Needed: 300 gears a year for the rear end of a slim shaft that turns a robot's tool flange.

The datum is the shoulder against which the gear sits; distances run rearward.
- Shaft: 7.98 mm thick from 0 to 10 mm, with a 2 x 2 x 8 mm key.
- Driving pinion: module 1, 46 teeth, 20 degree pressure angle, axis 46 mm away, teeth from 0 to 10 mm.
- The housing floor is at 12 mm. Another gear turns 2 mm ahead of the datum.
- A neighbouring motor, its axis also 46 mm away, carries a pinion 42 mm across. It must draw out rearward past this gear.
- Peak torque is 0.9 N m, reversing, at 3,420 rpm, in grease. Play at the teeth must be small.

The neighbouring motor's pinion comes within 46 - 21 = 25 mm of this shaft as it is drawn out. With 46 teeth of module 1 the tip radius is 24 mm, so it passes with 1 mm to spare. The drive is then 1:1.

Between the next gear and the housing floor there are 14 mm. A hub with a set screw would not fit, so the gear is a plain disc 10 mm wide, the full length of the pinion's teeth. It is held on the shaft by retaining compound, and the key carries the torque: 0.9 / 0.004 = 225 N on 0.8 x 6 mm of flank, or 47 MPa.

Tooth force is only 0.9 / 0.023 = 39 N, but the gear reverses constantly at high speed. I use 16MnCr5, turned, hobbed and case-hardened against wear. The 8 mm bore is ground last so that the teeth run true.

CAD program (FreeCAD, mm):

```python
"""Twist gear."""

import math
import FreeCAD as App
import Part
from FreeCAD import Vector

KEY = {8: (2, 1.2, 1)}
GEAR_WIDE = 10


def polar(r, angle, u=0, v=0):
    return u + r * math.cos(math.radians(angle)), v + r * math.sin(math.radians(angle))


def turned(outside, inside, high, edge):
    outer, inner = outside / 2, inside / 2
    rims = [
        (inner + edge, 0), (inner, edge), (inner, high - edge), (inner + edge, high),
        (outer - edge, high), (outer, high - edge), (outer, edge), (outer - edge, 0),
    ]
    points = [Vector(r, 0, z) for r, z in rims]
    half = Part.Face(Part.makePolygon(points + points[:1]))
    return half.revolve(Vector(0, 0, 0), Vector(0, 0, 1), 360)


def keyway(bore, low, high):
    width, depth = KEY[bore][0], KEY[bore][2]
    return Part.makeBox(bore / 2 + depth, width, high - low, Vector(0, -width / 2, low))


def tooth_gap(module, teeth, backlash):
    """The gap between two involute teeth of 20 degrees, about the +X axis of their wheel."""
    pitch = module * teeth / 2
    base, root, tip = pitch * math.cos(math.radians(20)), pitch - 1.25 * module, pitch + 1.3 * module

    def involute(r):
        return math.tan(math.acos(base / r)) - math.acos(base / r)

    def flank(r, side):
        half_angle = (math.pi * module / 2 + backlash) / 2 / pitch + involute(r) - involute(pitch)
        return Vector(*polar(r, side * math.degrees(half_angle)), 0)

    middle = pitch + 0.1 * module
    edges = [
        Part.Arc(flank(root, 1), flank(middle, 1), flank(tip, 1)).toShape(),
        Part.LineSegment(flank(tip, 1), flank(tip, -1)).toShape(),
        Part.Arc(flank(tip, -1), flank(middle, -1), flank(root, -1)).toShape(),
        Part.LineSegment(flank(root, -1), flank(root, 1)).toShape(),
    ]
    return Part.Face(Part.Wire(edges))


def spur_gear(module, teeth, low, high, blank, keyed, backlash=0.06):
    """A spur gear with a tooth on +X, cut from low to high on its blank."""
    centre, axis = Vector(0, 0, 0), Vector(0, 0, 1)
    # the blank's seam lies in a tooth gap and in the keyway
    wheel = blank.rotated(centre, axis, 180 / teeth)
    gap = tooth_gap(module, teeth, backlash).extrude(Vector(0, 0, high - low))
    gap.translate(Vector(0, 0, low))
    gaps = [gap.rotated(centre, axis, (180 + 360 * k) / teeth) for k in range(teeth)]
    return wheel.cut(gaps).cut(keyway(keyed, low, high))


# the neighbouring motor's pinion draws out past it
result = spur_gear(1, 46, 0, GEAR_WIDE, turned(48, 8, GEAR_WIDE, edge=0.3), 8)
Part.show(result)
```
